Inside the round base of a desktop robot, a control board has to hang upright beside the central motor. Seen from the base's axis, two M4 pillars end at (±18, 66) mm, facing down; the motor's flat side lies at y = 30 and the housing's wall at 79 mm radius. The board's back lies at y = 39, with M3 fixing points 95.25 mm apart across and 44.45 mm apart in height, centred 32 mm below the pillars' ends; a small network board faces the other way, its back at y = 25, with fixing points at x = −41.5, 16 and 40 mm below those ends. Leads run down beside both edges and need tying. The load is a few hundred grams, in a closed space that gets warm, and 2,400 are built a year.

The pillars point down and the board stands upright, so the carrier is an angle: a foot under the pillars and a leg beside the motor. It is cut and bent from 2 mm aluminium 5052-H32, which takes an inner bend radius of 2 mm.

The leg is 108 mm wide and 61 mm high. It lies from y = 31 to 33, 1 mm clear of the motor. Six 4.2 mm holes take self-clinching standoffs, four for the control board and two for the network board. Those holes are drilled, since the standoffs need a closer fit than our laser holds. Two more at the edges, 32 mm down, take cable ties.

The control board's four standoffs set the leg's width. They sit 6.4 mm from its sides, where M3 self-clinching standoffs ask for 6 mm. A leg of 106 mm would leave them only 5.4 mm; the edge would bulge and grip them less firmly.

The foot reaches out to y = 72.5 and has two 4.5 mm holes for the pillar screws. With square corners it would reach 90 mm from the axis, through the housing's wall. Cut back at 45° to a 48 mm toe, it reaches 76 mm and clears.

CAD program (build123d, mm):

```python
"""Carrier. Hangs from two pillars under the deck, and carries the board.

Drawn upside down: the origin is the middle of the bend's outer corner, and z runs down from the pillars' ends.
x runs toward the motor: a point (x, y) here lies at (-y, 31 - x) from the base's axis.
"""

import math
from build123d import *

CLEARANCE = {3: 3.4, 4: 4.5, 5: 5.5}


def ahead(x, z=0):
    """A place that faces along +x, here toward the motor."""
    return Pos(x, 0, z) * Rot(0, 90, 0)


DECK_Z = 130
SERVER_X = 41.5
SERVER_HOLES = (16, -8)
PILLAR_H, PILLAR_X, PILLAR_Y = 25, 18, 66
CARRIER_Y, CARRIER_T, CARRIER_W, CARRIER_H, CARRIER_FOOT, CARRIER_TOE = 31, 2, 108, 61, 41.5, 48  # the width keeps the standoffs 6 mm off the leg's sides
CARRIER_TOP = DECK_Z - PILLAR_H
MOUNT_Z, MOUNT_HOLES = 73, [(i * 95.25 / 2, k * 44.45 / 2) for i in (1, -1) for k in (1, -1)]  # holes of the 4 x 2 inch supply format; the board shares them
CLINCH_D, CARRIER_TIES = 4.2, [(49, 0), (-49, 0)]
CARRIER_HOLES = [*MOUNT_HOLES, *CARRIER_TIES, *((SERVER_X, -v) for v in SERVER_HOLES)]  # across and down


def path(corners):
    """Edges in the XY plane through corners (x, y) or (x, y, radius)."""
    points, edges = [Vector(*c[:2]) for c in corners], []
    here = points[0]
    for before, corner, after, given in zip(points, points[1:], points[2:] + [None], corners[1:]):
        start = end = corner
        if len(given) > 2:
            a, b = (before - corner).normalized(), (after - corner).normalized()
            half = math.radians(a.get_angle(b)) / 2
            start, end = (corner + way * (given[2] / math.tan(half)) for way in (a, b))
        edges.append(Edge.make_line(here, start))
        if len(given) > 2:
            edges.append(Edge.make_three_point_arc(start, corner + (a + b).normalized() * (given[2] / math.sin(half) - given[2]), end))
        here = end
    return edges


def bent_section(foot, leg, t):
    """An angle in the XZ plane: its outer corner at the origin, the foot toward -x, the leg toward +z, bent at a radius of one thickness."""
    return Plane.XZ * Face(Wire(path([(-foot, 0), (0, 0, 2 * t), (0, leg), (-t, leg), (-t, t, t), (-foot, t), (-foot, 0)])))


with BuildPart() as carrier:
    extrude(bent_section(CARRIER_FOOT, CARRIER_H, CARRIER_T), CARRIER_W / 2, both=True)
    chamfer(carrier.edges().filter_by(Axis.Z).group_by(Axis.X)[0], (CARRIER_W - CARRIER_TOE) / 2)
    with Locations((CARRIER_Y - PILLAR_Y, 0)), GridLocations(0, 2 * PILLAR_X, 1, 2):
        Hole(CLEARANCE[4] / 2)
    with Locations(*(ahead(0, CARRIER_TOP - MOUNT_Z + v) * Pos(0, u) for u, v in CARRIER_HOLES)):
        Hole(CLINCH_D / 2, 2 * CARRIER_T)

result = carrier.part
```
